We need 1.2 million a year of the piece that closes a quadcopter's motor pod from below and lands on the ground. Heights are from the ground, x from the arm's pivot. The 7 mm motor stands at x 21.5 with its lower end at z 7.95, needs cooling air, and sends two 0.6 mm leads from that end up into the arm.

The arm's underside, at z 15, is 6.4 mm wide, with a rebate 4.3 wide and 1.35 deep that widens to an 8.1 mm circle at the pivot. There a 3.4 mm post rises from a floor at z 13, inside a ring spring of 5.7 mm bore. The spring's two opposite teeth, 3 to 3.95 mm from the axis with 30° flanks, press upward at z 15. They stand square to the arm at 0° and must click there and at 114° and 128° to either side. A landing puts 5 N up into it.

The foot, the pod's lower half and the arm's underside can be one ABS moulding, drawn along the pod. A tongue 4.2 mm wide and 1.35 thick fills the arm's rebate, where it is cemented, so the leads are covered and the arm becomes a closed box.

The motor stands on four ledges 2.5 mm above the floor, which leaves room for its leads to turn. They climb in a groove 1.4 mm wide, and a rib outside keeps the wall whole there. Four 2 mm windows at the bottom let air in. The wall left between them is about 17 mm², so 5 N gives only 0.3 MPa there. The foot is a 3 mm round toe.

At the pivot a 5.4 mm sleeve passes through the ring spring and stops 0.1 mm above the floor, which lengthens the bearing. Round it are ten notches, 0.3 mm deep with 30° flanks: five for each tooth, so one cup suits every corner. Each tooth also meets the other's notches, so an arm clicks at 52° and 66° on its way; it is open only when it lies against its stop. A 2.3 mm peg stands under the beam.

The part in CadQuery (millimetres):

```python
"""Motor cup."""

import math
import cadquery as cq

WALL = 1.0  # shells
THIN = 0.95  # ribs and small mouldings
DRAFT = 1.0
FINE_DRAFT = 0.6  # ribs, bosses and pockets
GAP = 0.05  # between mouldings that close on each other
PLAY = 0.1  # a side, between mouldings that slide or turn
LEAD_IN = 0.3
ARM_LENGTH = 21.5
FOLD = {-1: 110, 1: 124}  # front, rear: the folded pods lie side by side
EAR_UNDER_Z = 18.8
TRAY_Z = 13
POST_D, POST_PLAY = 3.4, 0.05
ROOT_R = 4
SLEEVE_Z = TRAY_Z + PLAY
SLEEVE_D = 5.4
BEAM_W = 6.4
BEAM_Z = 15
KEEL_X, KEEL_W, KEEL_Z = 4.6, 4.8, 14.4  # the beam's chamfered underside
COVER_W = 4.3
COVER_T = 1.35
POD_R = 4.55
POD_TOP_Z = 25.4
VENT_W = 1.9
VENT_R = 3.2
LOW_VENT_Z = 9.7
CUP_BOTTOM_Z, HEEL_R, HEEL_Z, FOOT_R = 4.5, 2.8, 3, 1.5
PEG_X, PEG_D, PEG_Z = 14.7, 2.3, 11.8
LEAD_GROOVE_W, LEAD_GROOVE_R = 1.4, 4.2
TOOTH_R0 = 3
TOOTH_TIP = 0.2
NOTCH_DEPTH = 0.3
FLANK_ANGLE = 30  # of teeth and notches, from level
DETENT_LEAD = 2  # degrees by which a notch lies past its stop, so that the teeth press the arm onto it
MOTOR_D = 7
MOTOR_L = 16.5
RIB_H, RIB_CRUSH = 0.3, 0.2  # four sharp ribs in each half of the pod; how tight they are on the can's diameter at its ends
MOTOR_TOP_Z = POD_TOP_Z - THIN
MOTOR_Z = MOTOR_TOP_Z - MOTOR_L


def sin(degrees):
    return math.sin(math.radians(degrees))


def cos(degrees):
    return math.cos(math.radians(degrees))


def tan(degrees):
    return math.tan(math.radians(degrees))


def block_down(x0, x1, width, z0, z1, angle):
    """A block that has its full size at z0 and narrows down to z1."""
    return (
        cq.Workplane("XY")
        .rect(x1 - x0, width)
        .extrude(z0 - z1, taper=angle)
        .rotate((0, 0, 0), (1, 0, 0), 180)
        .translate(((x0 + x1) / 2, 0, z0))
    )


def turned(points, x=0):
    """A section (radius, z) turned about the upright through (x, 0)."""
    return cq.Workplane("XZ", origin=(x, 0, 0)).polyline(points).close().revolve(360, (0, 0, 0), (0, 1, 0))


def motor_bore(mouth_z, seat_z, end_z):
    """From the mouth inward: a lead-in, a drafted length that clears the can, and what lies beyond its seat; less the crush ribs."""
    r, grip = MOTOR_D / 2 + 0.02, (MOTOR_D - RIB_CRUSH) / 2
    wide, rib_l = r + (mouth_z - seat_z) * tan(FINE_DRAFT), mouth_z - seat_z - 2 * LEAD_IN
    bore = turned([
        (0, mouth_z),
        (wide + LEAD_IN / 2, mouth_z),
        (wide, mouth_z - LEAD_IN),
        (r, seat_z),
        (r - (seat_z - end_z) * tan(2 * DRAFT), end_z),
        (0, end_z),
    ]).rotate((0, 0, 0), (0, 0, 1), 20)
    crest = cq.Wire.makePolygon(
        [
            cq.Vector(grip, 0, seat_z),
            cq.Vector(grip + RIB_H, -RIB_H, seat_z),
            cq.Vector(grip + RIB_H, RIB_H, seat_z),
        ],
        close=True,
    )
    rib = cq.Workplane(obj=cq.Solid.extrudeLinear(crest, [], cq.Vector(tan(FINE_DRAFT) * rib_l, 0, rib_l)))
    for angle in (45, 135, 225, 315):
        bore = bore.cut(rib.rotate((0, 0, 0), (0, 0, 1), angle))
    return bore.translate((ARM_LENGTH, 0, 0))


def make_motor_cup():
    cover_z, floor_z = BEAM_Z + COVER_T, CUP_BOTTOM_Z + THIN
    cup = (
        cq.Workplane("XZ", origin=(ARM_LENGTH, 0, 0))
        .moveTo(0, 0)
        .threePointArc((FOOT_R * cos(45), FOOT_R * (1 - sin(45))), (FOOT_R, FOOT_R))
        .lineTo(FOOT_R + 0.03, HEEL_Z)
        .threePointArc((HEEL_R - 0.35, HEEL_Z + 0.5), (HEEL_R, CUP_BOTTOM_Z))
        .lineTo(POD_R - 0.4, CUP_BOTTOM_Z)
        .lineTo(POD_R - 0.1, CUP_BOTTOM_Z + 0.3)
        .lineTo(POD_R + 0.05, BEAM_Z)
        .lineTo(0, BEAM_Z)
        .close()
        .revolve(360, (0, 0, 0), (0, 1, 0))
        .rotate((ARM_LENGTH, 0, 0), (ARM_LENGTH, 0, 1), 45)
    )
    # A rib over the leads' groove keeps the wall whole
    cup = cup.union(block_down(ARM_LENGTH - LEAD_GROOVE_R - WALL, ARM_LENGTH, LEAD_GROOVE_W + 2 * WALL, BEAM_Z, LOW_VENT_Z + 0.1, DRAFT))
    # The underside of the beam and of the root; its tongue is cemented into the arm's rebate, which closes both into one box
    keel = (
        cq.Workplane("YZ", origin=(KEEL_X, 0, 0))
        .polyline([(-BEAM_W / 2, BEAM_Z), (-KEEL_W / 2, KEEL_Z), (KEEL_W / 2, KEEL_Z), (BEAM_W / 2, BEAM_Z)])
        .close()
        .extrude(ARM_LENGTH - KEEL_X)
    )
    tongue = (
        cq.Workplane("XY", origin=(0, 0, BEAM_Z))
        .circle(ROOT_R)
        .extrude(COVER_T)
        .moveTo(ARM_LENGTH / 2, 0)
        .rect(ARM_LENGTH, COVER_W - 2 * GAP)
        .extrude(COVER_T)
        .moveTo(ARM_LENGTH, 0)
        .circle(MOTOR_D / 2 + 0.3)
        .cutBlind(COVER_T)
    )
    sleeve = turned([
        (0, SLEEVE_Z),
        (SLEEVE_D / 2 - 0.15, SLEEVE_Z),
        (SLEEVE_D / 2 - 0.02, SLEEVE_Z + 0.15),
        (SLEEVE_D / 2, BEAM_Z),
        (0, BEAM_Z),
    ])
    cup = cup.union(keel).union(tongue).union(sleeve)
    pivot_bore = (
        cq.Workplane("XY", origin=(0, 0, TRAY_Z))
        .circle(POST_D / 2 + POST_PLAY)
        .extrude(EAR_UNDER_Z - TRAY_Z, taper=FINE_DRAFT)
    )
    cup = cup.cut(pivot_bore)
    cup = cup.cut(turned([(0, SLEEVE_Z), (POST_D / 2 + 0.2, SLEEVE_Z), (0, SLEEVE_Z + POST_D / 2 + 0.2)]))

    # Notches for the detent spring: open, and folded either way at the front and at the rear
    half, run = TOOTH_TIP / 2, NOTCH_DEPTH / tan(FLANK_ANGLE)
    notch = (
        cq.Workplane("YZ", origin=(TOOTH_R0 - 0.2, 0, 0))
        .polyline([(-half - run, BEAM_Z), (half + run, BEAM_Z), (half, BEAM_Z + NOTCH_DEPTH), (-half, BEAM_Z + NOTCH_DEPTH)])
        .close()
        .extrude(ROOT_R + 0.15 - (TOOTH_R0 - 0.2))
    )
    clicks = [0, *(way * (fold + 2 * DETENT_LEAD) for fold in FOLD.values() for way in (1, -1))]
    for side in (90, -90):
        for click in clicks:
            cup = cup.cut(notch.rotate((0, 0, 0), (0, 0, 1), side + click))

    peg_end_r = PEG_D / 2 - (BEAM_Z - PEG_Z) * tan(DRAFT)
    peg = turned(
        [
            (0, PEG_Z),
            (peg_end_r - 0.2, PEG_Z),
            (peg_end_r + 0.2 * tan(DRAFT), PEG_Z + 0.2),
            (PEG_D / 2, BEAM_Z),
            (0, BEAM_Z),
        ],
        PEG_X,
    )
    cup = cup.union(peg)

    cup = cup.cut(motor_bore(BEAM_Z, MOTOR_Z, floor_z))
    cup = cup.cut(turned([(0, HEEL_Z + THIN), (1, HEEL_Z + THIN), (HEEL_R - WALL, floor_z), (0, floor_z)], ARM_LENGTH))
    # the motor stands on four ledges
    ledges = (
        cq.Workplane("XY", origin=(ARM_LENGTH, 0, floor_z))
        .polarArray(MOTOR_D / 2 - 0.3, 45, 360, 4)
        .rect(1.2, WALL)
        .extrude(MOTOR_Z - floor_z)
    )
    cup = cup.union(ledges)

    cup = cup.cut(block_down(ARM_LENGTH - LEAD_GROOVE_R, ARM_LENGTH, LEAD_GROOVE_W, cover_z + 0.1, LOW_VENT_Z - 1, FINE_DRAFT))
    groove_end = cq.selectors.NearestToPointSelector((ARM_LENGTH - LEAD_GROOVE_R, 0, cover_z))
    cup = cup.edges(groove_end).chamfer(2 * LEAD_IN)

    # Four slots in the wall of the pod, open toward the bottom
    vent_z, vent_end_r = CUP_BOTTOM_Z - 0.5, POD_R + 0.8
    vents = (
        cq.Workplane("XY", origin=(ARM_LENGTH, 0, vent_z))
        .polarArray((VENT_R + vent_end_r) / 2, 0, 360, 4)
        .rect(vent_end_r - VENT_R, VENT_W + 0.1)
        .extrude(LOW_VENT_Z - vent_z, taper=DRAFT)
    )
    return cup.cut(vents)


result = make_motor_cup()
```
